The tapping head of a massage robot is built round one piece that joins its plastic body, its solenoid and its nose. That piece is yours; 200 a year.

Datum: the face against the body, z toward the client. The body is 81 mm across, with a bore of 74.2, 10.5 deep; three M3 screws enter from outside at z −5, at 5, 90 and 175 degrees.

The solenoid, 42 across and 38 long, ends at z 27, with three M3 threads on a 34 mm circle. Its 9.6 mm hammer passes forward. The nose seats at z 33: 68 across, bore 44, three M3 threads on a 53 mm circle.

A rubber buffer, 26 across and 6 thick, lies at z 31 to 37. The striker rests on it and moves 3 mm; the buffer must not escape. Pressing brings 80 N, the solenoid 100. Keep it light.

Everything here is round and must share one axis, so I turn it from 6061 bar, drill it and anodise it.

It is a cup. The floor, 6 mm thick, carries the solenoid behind and the nose in front, each on three screws. A 44 mm spigot, 2 mm high, centres the nose. The pressing force comes back through striker and buffer into this floor, and 80 N is nothing for it.

The buffer sits in a recess 25.8 wide, a light press, and 4 deep. The striker moves only 3, so the buffer cannot climb out. Behind it 4 mm of metal remain, with an 11 mm hole for the hammer. Only screws in 3.4 mm holes place the solenoid, so it can sit 0.2 mm off the axis, and in a 10 mm hole 0.2 is all the room the 9.6 mm hammer would have. The 11 mm hole leaves it 0.5 mm even then.

Toward the body, a 74 mm spigot, 10 long, has a wall of 4 mm, which gives the three M3 screws their thread. With them out, the whole mechanism leaves the body together.

The outside is 82 mm. Beyond the spigot the bore is opened to 77, leaving a 2.5 mm wall, to save weight.

CAD program (build123d, mm):

```python
"""Collar. The face against the body lies at z = 33 here, and +z points toward the client."""

from types import SimpleNamespace as Sizes
from build123d import *

TO_X = Rot(0, 90, 0)
LEAD_IN = -0.5  # at a corner of a turned profile, a negative size is a chamfer and a positive one a radius
PITCH = {2: 0.4, 3: 0.5, 4: 0.7, 5: 0.8, 6: 1, 8: 1.25, 10: 1.5}
TAP_DRILL = {3: 2.5, 4: 3.3, 5: 4.2, 6: 5, 8: 6.8, 10: 8.5}
CLEAR = {3: 3.4, 4: 4.5, 5: 5.5, 6: 6.6, 8: 9, 10: 11}
SLIP = 0.03
COLLAR_R = 41
COLLAR_Z = 33
CONE_Z = 66
CONE_R = 34
STRIKER_Z = 70
COLLAR_SPIGOT = 74
CONE_PILOT = 44
CONE_SCREW_R = 26.5
COIL_SCREW_R = 17
COIL_FACE = CONE_Z - 6
BUFFER = Sizes(bore=19, d=26, thickness=6, recess=25.8, sunk=4, ledge=4)  # the pad is sunk deeper than the striker travels, so it cannot leave its recess
REAR_BUFFER_Z = STRIKER_Z - BUFFER.thickness
COLLAR_BORE, COLLAR_LAP, COLLAR_RELIEF = 66, 10, Sizes(d=77, z=COLLAR_Z + 2.5, width=6, count=4)
COLLAR_SCREWS = Sizes(angles=(5, 90, 175), r=40.3, z=COLLAR_Z - COLLAR_LAP / 2)  # sunk in the tool body; with them out, the whole mechanism comes off


def turned(points):
    """A body of revolution about z through points (radius, z) or (radius, z, corner)."""
    with BuildPart() as body:
        with BuildSketch(Plane.XZ) as section:
            Polygon(*[p[:2] for p in points], align=None)
            for r, z, corner in (p for p in points if len(p) == 3):
                (fillet if corner > 0 else chamfer)(section.vertices().sort_by_distance((r, z))[0], abs(corner))
        revolve(axis=Axis.Z)
    return body.part


def bush(bore, outside, z0, z1):
    return turned([(bore / 2, z0), (outside / 2, z0), (outside / 2, z1), (bore / 2, z1)])


def circle_of(radius, count, z=0, start=0):
    return [Rot(0, 0, start + 360 * k / count) * Pos(radius, 0, z) for k in range(count)]


def holes(kind, d, depth, places):
    """Holes that run down from their places. Kinds: drill and tap (both through), ream (through), blind tap, flat (a counterbore)."""
    return Sizes(kind=kind, d=d, depth=depth, places=places)


def cut_holes(groups):
    cutters = []
    for h in groups:
        cutter = Solid.make_cylinder(h.d / 2, h.depth, -Plane.XY)
        if h.kind == "blind tap":
            cutter = cutter.fuse(Solid.make_cylinder(TAP_DRILL[h.d] / 2, h.depth + 3 * PITCH[h.d], -Plane.XY))
        cutters += [place * cutter for place in h.places]
    add(cutters, mode=Mode.SUBTRACT)


def relief(r):
    return bush(0, r.d, r.z, r.z + r.count * r.width)


def collar_screws(radius=COLLAR_SCREWS.r):
    return [Rot(0, 0, angle) * Pos(radius, 0, COLLAR_SCREWS.z) * TO_X for angle in COLLAR_SCREWS.angles]


def collar_profile():
    """The hole in the floor, 11 wide, clears the 9.6 hammer of a solenoid that sits 0.2 off the axis."""
    end, face, floor = COLLAR_Z - COLLAR_LAP, REAR_BUFFER_Z + BUFFER.sunk, REAR_BUFFER_Z
    return [(COLLAR_BORE / 2, end), (COLLAR_SPIGOT / 2, end, LEAD_IN), (COLLAR_SPIGOT / 2, COLLAR_Z), (COLLAR_R, COLLAR_Z, LEAD_IN), (COLLAR_R, COIL_FACE), (CONE_R + 1, CONE_Z),
            ((CONE_PILOT - SLIP) / 2, CONE_Z), ((CONE_PILOT - SLIP) / 2, face, LEAD_IN), (BUFFER.recess / 2, face, LEAD_IN), (BUFFER.recess / 2, floor), (5.5, floor), (5.5, COIL_FACE), (COLLAR_BORE / 2, COIL_FACE)]


def collar_holes():
    return [holes("drill", CLEAR[3], 8, circle_of(COIL_SCREW_R, 3, CONE_Z + 2, 60)), holes("drill", CLEAR[3], 6, circle_of(CONE_SCREW_R, 3, CONE_Z)),
            holes("tap", 3, (COLLAR_SPIGOT - COLLAR_BORE) / 2 + 0.5, collar_screws(COLLAR_SPIGOT / 2))]


with BuildPart() as collar:
    add(turned(collar_profile()))
    add(relief(COLLAR_RELIEF), mode=Mode.SUBTRACT)
    cut_holes(collar_holes())

result = collar.part
```
